- For hanging a full lamp from round timber rails 45 mm thick.
- Datum: the middle of the lamp's folding bail, a crossbar of 3.5 mm wire. The rail runs parallel to that bar.
- Load: 20 N, acting through the middle of the hook's bow. It may double when the lamp is jolted.
- Folded for storage, the crossbar is 43 mm from the lamp's axis and 156 mm above the ground. The hook must then stay off the ground and within 140 mm of the axis.
- Hands grip it for carrying, so no sharp ends.
- Dripping mine water, rough use.
- 200 a year.

The rail fixes the bow: 29 mm radius on the wire's centre gives 54 mm inside. The bow wraps 190° and ends in a 12.5 mm straight tip that helps to keep the rail in. The mouth is still about 52 mm wide, so a 45 mm rail enters.

Bending sets the wire. With the load through the middle of the bow, 4 mm wire sees 20 × 29 / 6.3 = 92 MPa, and 184 MPa when jolted. S355 steel yields at 355 MPa.

A short neck leaves the crossbar, 45° below level when folded, and a straight shank of about 11 mm leads into the bow. Folded, the hook reaches 67 mm out from the bar, or 110 mm from the lamp's axis, and stays over 100 mm off the ground.

It is bent from one wire, with 0.5 mm chamfers on the ends for the hand. It is welded to the bail, then phosphated and oiled.

The model, in FreeCAD:

```python
"""Hook."""

import FreeCAD as App
import Part
from FreeCAD import Vector
from math import cos, radians, sin, tan

wire_d = 3.5
hook_d, hook_r, hook_wrap, hook_tip, hook_chamfer = 4, 29, 190, 12.5, 0.5
hook_lean, hook_neck, hook_neck_r, hook_rake, hook_shank = 45, 8.5, 8, 5, 13.5


def polar(r, angle):
    return Vector(r * cos(radians(angle)), 0, r * sin(radians(angle)))


def hook_path():
    """From the middle of the bail, which is the origin."""
    start = polar(-wire_d / 2, hook_lean)
    neck = polar(-hook_neck, hook_lean)
    centre = neck + polar(hook_shank, -90 - hook_rake) - polar(hook_r, -hook_rake)
    half_turn = (90 - hook_lean - hook_rake) / 2
    # length that the neck's bend takes from the straight on each side
    bend = hook_neck_r * tan(radians(half_turn))
    bend_start = neck + polar(bend, hook_lean)
    bend_middle = neck + polar(
        hook_neck_r / cos(radians(half_turn)) - hook_neck_r, hook_lean + half_turn - 90
    )
    bend_end = neck + polar(bend, -90 - hook_rake)
    wrap_start = centre + polar(hook_r, -hook_rake)
    wrap_middle = centre + polar(hook_r, -hook_rake - hook_wrap / 2)
    wrap_end = centre + polar(hook_r, -hook_rake - hook_wrap)
    tip = wrap_end + polar(hook_tip, -90 - hook_rake - hook_wrap)
    curves = [
        Part.LineSegment(start, bend_start),
        Part.Arc(bend_start, bend_middle, bend_end),
        Part.LineSegment(bend_end, wrap_start),
        Part.Arc(wrap_start, wrap_middle, wrap_end),
        Part.LineSegment(wrap_end, tip),
    ]
    return Part.Wire([curve.toShape() for curve in curves])


start = polar(-wire_d / 2, hook_lean)
profile = Part.Wire([Part.Circle(start, start, hook_d / 2).toShape()])

hook = hook_path().makePipeShell([profile], True, False)
end_edges = [
    edge for face in hook.Faces if isinstance(face.Surface, Part.Plane) for edge in face.Edges
]
result = hook.makeChamfer(hook_chamfer, end_edges)
Part.show(result)
```
